This panel closes the back of a robot's base and carries its electrical connections. Fitters draw it out with everything attached. Positions are (across, up) in mm from the base's centre line and the floor, seen from behind.

- Box: rear face 242 wide at the bottom and 236 at the top, from 10 to 184 up; opening 210 wide, from 23 to 171 up. M5 threads at (±112; 22, 97, 172), with a foam gasket between.
- Power socket at (36, 52): skirt 111 × 34, M4 screws on 130 × 32.
- Signal socket at (−72, 72), upright: skirt 34 × 64, M4 screws on 32 × 83.
- Six buttons with 12 mm barrels, 156 up, spaced 22 about x = 33. Their guard has M4 screws at x = −36 and 102.
- Inside: a circuit board on supports at (35 ± 60, 112 ± 18), an earth bar on M4 at (36 ± 52, 79), a cell holder on M3 at (−72, 144 ± 21).
- Plugs are levered on and off by hand.
- 150 a year.

Everything here fastens to one flat face, so the panel is a flat plate without bends. It is laser-cut from S235, 4.76 mm thick. An M4 thread gets 4.76 / 0.7 = 6.8 pitches in that thickness, so sockets, guard and earth bar screw straight into the plate and need no nuts behind it.

The outline is 238 × 172 mm with 4 mm corners, close to that of the box's rear face. The laser cuts the socket windows at 113 × 36 and 36 × 66 mm, which leaves 1 mm round each skirt. It also cuts the 12.3 mm button holes and the six 5.5 mm holes for the panel's own screws.

The small threads are drilled and tapped in a jig. Four plain 4.2 mm holes are drilled there too, for self-clinching standoffs, which carry the board without screw heads on the outside.

CAD program (OpenSCAD, mm):

```openscad
// Connector panel.

$fn = 96;

PLATE = 4.76;
DRUM_BOTTOM = 10;
BOX_HALF = 121;
BOX_TOP = 184;

SOCKET_PLACES = [[36, 52, 0], [-72, 72, 90]];  // x, y, turn
SOCKET_SPANS = [130, 83];  // power and signals: sizes 24 B and 10 B
BUTTON_PITCH = 22;
BUTTONS_AT = [33, 156];  // brake release
BOARD_W = 130;
BOARD_H = 46;
BOARD_AT = [35, 112];
BATTERY_AT = [-72, 144];
EARTH_BAR_AT = [36, 79];
BUTTON_D = 12;  // their barrel

M3 = 3;
M4 = 4;
M5_CLEARANCE = 5.5;
BOARD_HOLE_D = 4.2;


module oblong(u0, u1, v0, v1, r) {
    offset(r) offset(delta = -r)
        translate([u0, v0]) square([u1 - u0, v1 - v0]);
}

// Holes at (+-u, +-v)
module four_holes(d, u, v) {
    for (x = [-u, u], y = [-v, v])
        translate([x, y]) circle(d = d);
}

// A rectangle that ends so far beyond a heavy socket's screws.
module socket_outline(span, beyond, half, r = 2) {
    oblong(-span / 2 - beyond, span / 2 + beyond, -half, half, r);
}

module sockets() {
    for (i = [0, 1])
        translate([SOCKET_PLACES[i][0], SOCKET_PLACES[i][1]])
            rotate(SOCKET_PLACES[i][2]) {
                socket_outline(SOCKET_SPANS[i], -8.5, 18);
                four_holes(M4, SOCKET_SPANS[i] / 2, 16);
            }
}

module buttons() {
    translate(BUTTONS_AT) {
        for (k = [0:5])
            translate([BUTTON_PITCH * (2.5 - k), 0]) circle(BUTTON_D / 2 + 0.15);
        // button guard
        for (x = [-69, 69])
            translate([x, 0]) circle(d = M4);
    }
}

module battery_holes() {
    translate(BATTERY_AT)
        for (y = [-21, 21])
            translate([0, y]) circle(d = M3);
}

module earth_bar_holes() {
    translate(EARTH_BAR_AT)
        for (x = [-52, 52])
            translate([x, 0]) circle(d = M4);
}

module board_holes() {
    translate(BOARD_AT)
        four_holes(BOARD_HOLE_D, BOARD_W / 2 - 5, BOARD_H / 2 - 5);
}

module panel_screw_holes() {
    for (x = [-112, 112], y = [22, 97, 172])
        translate([x, y]) circle(d = M5_CLEARANCE);
}

module panel_outline() {
    oblong(2 - BOX_HALF, BOX_HALF - 2, DRUM_BOTTOM + 1, BOX_TOP - 1, 4);
}


linear_extrude(PLATE)
    difference() {
        panel_outline();
        sockets();
        buttons();
        battery_holes();
        earth_bar_holes();
        board_holes();
        panel_screw_holes();
    }
```
